- Ties the two track beams of a stair climber together near their lower ends, and anchors the actuator of its support arm.
- Datum: machine centreline, floor level; y across, x forward from the actuator's foot pin.
- Track beams: inner faces at y = ±170.
- Foot pin: y = 102, z = 62. Its clevis needs a seat 15 mm ahead of the pin. Thrust 15 kN, forward.
- Two brackets at y = ±161 stand on top and carry the closed load deck, whose rails pass at z = 89.
- A sensor housing mounts in front with M4 screws at y = ±33, z = 53. A cable clip sits on top at y = −90.
- Two M8 tensioner rods at y = ±157, z = 50 come from the front. With the track slack, their ends reach back to x = 51.
- Underside at least 30 mm above the floor.
- 300 a year.

The thrust decides the section. Taken as a simple beam of 340 mm, 15 kN acting 68 mm from one end gives 816 Nm. A 40 × 30 × 3 mm box section with its 40 mm side along the thrust sees about 220 MPa, which S355 carries. Its closed shape also resists the twist, as the pin sits 9 mm above the tube's middle.

The tube runs from x = 15 to 55 and z = 38 to 68. Its rear face is then the clevis seat, and there is room on top for the deck brackets.

The slack tensioner rods would strike the front wall, so it has two 11 mm holes there. Three 6 mm holes take M4 rivet nuts for the sensor and the clip, since a 3 mm wall offers few threads. The piece is sawn square and drilled in a jig, then welded between the beams.

The model, in build123d:

```python
"""Front cross tube. The origin is its middle, 35 mm ahead of the foot pin and 53 mm above the floor.
FRONT_TUBE and IDLER count x from the rear tip of the tracks, where the foot pin is at 793, and z from the floor."""

from math import radians, sin, tan
from build123d import *

SIDES = RIGHT, LEFT = -1, 1
TRACK_Y = 210
BELT_TOOTH = 3.4
BELT_BACK = 7.6
LUG_HEIGHT = 8
TRACK_DEPTH = BELT_TOOTH + BELT_BACK + LUG_HEIGHT
WHEEL_R = 31
IDLER = (904, TRACK_DEPTH + WHEEL_R)
BEAM_HALF = 40
SMALL_RIVET_NUT = 6
TENSION_T = 53
ROD_HOLE = 11
FRONT_TUBE = (808, 848, 38, 68)
CROSS_WALL = 3
HOOD_SCREWS = 33
CLIP_Y = -90
DOWN = (0, 0, -1)
AFT = (-1, 0, 0)
ON_FLOOR = (Align.CENTER, Align.CENTER, Align.MIN)


def rounded_path(points, closed=False):
    """Lines through the points, each given as (point, radius); a radius of 0 leaves a sharp corner."""
    spots = [Vector(p) for p, _ in points]
    legs = []
    for k, (spot, (_, radius)) in enumerate(zip(spots, points)):
        if not radius:
            legs.append((spot, None, spot))
            continue
        back, on = (spots[k - 1] - spot).normalized(), (spots[(k + 1) % len(spots)] - spot).normalized()
        half = radians(back.get_angle(on)) / 2
        reach = radius / tan(half)
        legs.append((spot + back * reach, spot + (back + on).normalized() * (radius / sin(half) - radius), spot + on * reach))
    edges = []
    for k, (start, middle, end) in enumerate(legs):
        if middle is not None:
            edges.append(Edge.make_three_point_arc(start, middle, end))
        following = legs[(k + 1) % len(legs)][0]
        if (closed or k + 1 < len(legs)) and (following - end).length > 1e-6:
            edges.append(Edge.make_line(end, following))
    return Wire(edges)


def outline(*points):
    """A face through (x, y) or (x, y, corner radius)."""
    area = sum(a[0] * b[1] - b[0] * a[1] for a, b in zip(points, points[1:] + points[:1]))
    return Face(rounded_path([(p[:2], p[2] if len(p) > 2 else 0) for p in (points if area > 0 else points[::-1])], closed=True))


def tube_section(width, height, wall):
    """A cold-formed box section, corners twice the wall."""
    ring = lambda w, h, r: outline((-w, -h, r), (w, -h, r), (w, h, r), (-w, h, r)).outer_wire()
    return Face(ring(width / 2, height / 2, 2 * wall), [ring(width / 2 - wall, height / 2 - wall, wall)])


def facing(point, way, across=None):
    return Location(Plane(origin=point, x_dir=across, z_dir=way))


def drill(points, way, d, depth):
    """Holes from points on a face, going in along way."""
    with Locations(*[facing(p, way) for p in points]):
        Cylinder(d / 2, depth, align=ON_FLOOR, mode=Mode.SUBTRACT)


def cross_tube(size):
    extrude(Plane.XZ * tube_section(size[1] - size[0], size[3] - size[2], CROSS_WALL), TRACK_Y - BEAM_HALF, both=True)


with BuildPart() as tube:
    cross_tube(FRONT_TUBE)
    drill([((FRONT_TUBE[1] - FRONT_TUBE[0]) / 2, s * HOOD_SCREWS, 0) for s in SIDES], AFT, SMALL_RIVET_NUT, CROSS_WALL)
    drill([(0, CLIP_Y, (FRONT_TUBE[3] - FRONT_TUBE[2]) / 2)], DOWN, SMALL_RIVET_NUT, CROSS_WALL)
    drill([((FRONT_TUBE[1] - FRONT_TUBE[0]) / 2, s * (TRACK_Y - TENSION_T), IDLER[1] - sum(FRONT_TUBE[2:]) / 2) for s in SIDES], AFT, ROD_HOLE, 2 * CROSS_WALL)

result = tube.part
```
